- Job: bottom plate of a quadcopter's hub. It joins four arms and four legs and distributes battery power to four motor controllers.
- Datum: plate centre, x to the right, y toward the camera. Arms lie on the diagonals.
- Arms above and legs below share two M2.5 screws per diagonal, at radius 55 mm, 11 mm either side of it. Leg seats reach out to radius 61 mm.
- A hard landing pulls each of one leg's screws with about 700 N.
- Camera bracket: two M2.5 screws at x ±8, y 78; its foot is 28 x 12 mm.
- A 20 mm battery strap passes through at x ±37, centred on y 0. The pack lies below, against a 4.5 mm rubber pad stuck to the underside.
- Two 4.2 mm battery leads are tied down at x -52. Two power sockets, 8 x 5 mm, stand at x 52, y ±6.
- Supply: 11.1 V, 54 A.
- 10,000 a year.

The plate must be both structure and wiring, so I make it as a circuit board: 1.6 mm FR4, drilled and routed, with one pole on each copper face. That saves a harness. The model doesn't draw the copper, but notes where it stops. Copper run up to the screw holes would let the battery short: steel screws pass through both poles with 0.1 mm to spare all round, and the camera's screws join their heads on one face to an aluminium bracket on the other. So the artwork keeps both faces clear of copper in a 7 mm circle round each of the eight arm and leg screws, which leaves 2.15 mm of bare laminate round the hole, and over the whole camera tab beyond y 59.

The middle is 115 mm wide. Its cut corners run just outside radius 61 mm, so each leg's seat bears on laminate right to its outer edge, where a landing presses hardest. Tabs 55 mm wide extend the plate to 180 mm, and one of them takes the camera bracket with 6 mm of plate beyond its foot.

Side windows of 11 x 31 mm pass the strap. They leave a bar 11.5 mm wide along each edge. One bar gives the battery leads' ties something to go round, and the other carries the sockets.

Screw holes are 2.7 mm. Inside corners are rounded, as a router leaves them. Further slots and windows open the tabs, the centre and the arm roots.

The model, in build123d:

```python
"""Lower plate."""

import math
from build123d import *

ARM_ANGLES = (225, 315, 45, 135)  # the diagonals, in degrees from x
PLATE_T = 1.6
POST_X, POST_Y = 55, 11  # frame screws, along and across an arm
FRAME_HOLE = 2.7
FRAME_POSTS = [(POST_X, s * POST_Y) for s in (1, -1)]
LOWER_L, LOWER_W, TAB_W, TAB_ROOT, TAB_CHAMFER = 180, 115, 55, 59, 4.5
TAB_SLOT = (16.5, 69, 32, 4.5)  # x, y, length, width
END_WINDOW, SIDE_WINDOW = (45, 30, 11), (40.5, 11, 31)  # place, size along x, size along y
POST_WINDOW = (49, 9)
CENTRE_SLOTS = ((-8, 26), (0, 36), (8, 26))
CAMERA_Y = 78
CAMERA_SCREW = 8


def both_sides(half):
    """The outline whose upper half runs through these points."""
    return [*half, *((x, -y) for x, y in reversed(half) if y)]


def turned(points, angle):
    a = math.radians(angle)
    return [(x * math.cos(a) - y * math.sin(a), x * math.sin(a) + y * math.cos(a)) for x, y in points]


def at_each_arm(points):
    return [p for angle in ARM_ANGLES for p in turned(points, angle)]


CAMERA_HOLES = [(s * CAMERA_SCREW, CAMERA_Y) for s in (1, -1)]
LOWER_HOLES = at_each_arm(FRAME_POSTS) + CAMERA_HOLES
# Artwork, both faces: no copper within 3.5 of a frame screw's centre, nor on the camera's tab beyond y = TAB_ROOT

x, y, w = TAB_W / 2, LOWER_L / 2, LOWER_W / 2
quarter = [(w, TAB_ROOT + x - w), (x, TAB_ROOT), (x, y - TAB_CHAMFER), (x - TAB_CHAMFER, y)]
with BuildPart() as plate:
    with BuildSketch() as sketch:
        Polygon(*both_sides([*quarter, *((-a, b) for a, b in reversed(quarter))]), align=None)
        corners = sketch.vertices()
        fillet([v for v in corners if abs(v.X) > w - 1], 14)
        fillet([v for v in sketch.vertices() if abs(abs(v.Y) - TAB_ROOT) < 0.1], 5)
        fillet([v for v in sketch.vertices() if abs(v.Y) > y - TAB_CHAMFER - 1], 2)
        with GridLocations(2 * TAB_SLOT[0], 2 * TAB_SLOT[1], 2, 2):
            SlotOverall(*TAB_SLOT[2:], rotation=90, mode=Mode.SUBTRACT)
        with GridLocations(0, 2 * END_WINDOW[0], 1, 2):
            RectangleRounded(*END_WINDOW[1:], 2.5, mode=Mode.SUBTRACT)
        with GridLocations(2 * SIDE_WINDOW[0], 0, 2, 1):
            RectangleRounded(*SIDE_WINDOW[1:], 2.5, mode=Mode.SUBTRACT)
        with PolarLocations(POST_WINDOW[0], 4, 45):
            RectangleRounded(POST_WINDOW[1], POST_WINDOW[1], 1.5, mode=Mode.SUBTRACT)
        for place, length in CENTRE_SLOTS:
            with Locations((place, 0)):
                SlotOverall(length, 2.5, rotation=90, mode=Mode.SUBTRACT)
        with Locations(*LOWER_HOLES):
            Circle(FRAME_HOLE / 2, mode=Mode.SUBTRACT)
    extrude(amount=PLATE_T)

result = plate.part
```
